A ball screw raises the deck of a lifting robot. This part takes the screw's pull, carries its gearbox and swings a few degrees on two pins in the frame. Distances along the screw run from the pins' axis, positive towards the gearbox.

- Pull: 8.3 kN, away from the gearbox.
- Screw: 20 mm, stepping down to 15 mm at +10 mm, where two 15 × 42 × 13 angular contact bearings start.
- Gearbox: face at +51.5 mm, 60 mm pilot 3 mm long, four M6 threads 14 mm deep on a 70 mm circle. A motor behind it blocks that side, so its screws go in from the screw side.
- Pins: hardened, 12 × 30, pushed in from outside and removable; each turns in a bush whose flange face is 40.5 mm from the screw axis.
- Needed: 300 a year.

The bearing seat and the gearbox seat must be in line, or the screw runs bent. A turned body gets both in one chucking. I use 6061-T6 bar, 84 mm in diameter, with two flats 80 mm apart that leave 0.5 mm to each bush flange.

The pull presses the bearings' outer rings onto a shoulder between radii 17 and 21 mm, which is 8,300/477 = 17 MPa. The gearbox carries none of it.

Each pin takes 4.15 kN and sits 20 mm deep. The mean pressure is 17 MPa. With the overhang it reaches about 100 MPa at the mouth, which the alloy stands. A set screw from one side holds each pin, and a 4 mm hole lets the air out as the pin goes in.

Four screw holes run the whole 65.5 mm length, counterbored 10 mm at the screw end, so M6 × 65 screws reach the gearbox threads.

The model, in OpenSCAD:

```openscad
// Thrust housing.

$fn = 192;

SIDES = [-1, 1];
CLEAR = 6.6;
SPOT = 11;
GEAR_PILOT = 60;
GEAR_PCD = 70;
TRUNNION_D = 12;
TRUNNION_SEAT = 20;
TRUNNION_LOCK = [34, 18];
THRUST_D = 84;
THRUST_FLATS = 80;
THRUST_FRONT = -14;
THRUST_END = 51.5;
THRUST_SUNK = 10;
THRUST_BEARING = [15, 42, 13];  // 7302
THRUST_Z = 10;

r = THRUST_D / 2;
seat = THRUST_BEARING[1] / 2;
recess = THRUST_END - 3.3;
pilot = GEAR_PILOT / 2 + 0.015;
eps = 0.01;


// A hole that goes up along z from a face at z = 0.
module hole(diameter, depth) {
    translate([0, 0, -eps])
        cylinder(d = diameter, h = depth + eps);
}

module body() {
    rotate_extrude()
        polygon([
            [12, THRUST_FRONT],
            [r - 1, THRUST_FRONT], [r, THRUST_FRONT + 1],
            [r, THRUST_END - 0.5], [r - 0.5, THRUST_END],
            [pilot + 0.5, THRUST_END], [pilot, THRUST_END - 0.5],
            [pilot, recess],
            [seat + 0.5, recess], [seat, recess - 0.5],
            [seat, THRUST_Z],
            [17, THRUST_Z],
            [17, THRUST_Z - 1],
            [12, THRUST_Z - 1]
        ]);
}

difference() {
    body();

    // counterbored screw holes on the gear's bolt circle
    for (a = [45 : 90 : 315])
        rotate([0, 0, a])
            translate([GEAR_PCD / 2, 0, THRUST_FRONT]) {
                hole(CLEAR, THRUST_END - THRUST_FRONT + eps);
                hole(SPOT, THRUST_SUNK);
            }

    for (s = SIDES) {
        // flats
        translate([s * (THRUST_FLATS / 2 + r) / 2, 0, (THRUST_FRONT + THRUST_END) / 2])
            translate([s * eps / 2, 0, 0])
                cube([r - THRUST_FLATS / 2 + eps, 2 * r, THRUST_END - THRUST_FRONT + 2 * eps], center = true);

        translate([s * THRUST_FLATS / 2, 0, 0])
            rotate([0, -s * 90, 0]) {
                hole(TRUNNION_D, TRUNNION_SEAT);
                hole(4, THRUST_FLATS / 2);  // lets the air out
            }

        translate([s * TRUNNION_LOCK[0], -r, 0])
            rotate([-90, 0, 0]) {
                hole(8, r - TRUNNION_LOCK[1]);  // the pin's set screw goes in from the -y side, which is up in the robot
                hole(6, r);
            }
    }
}
```
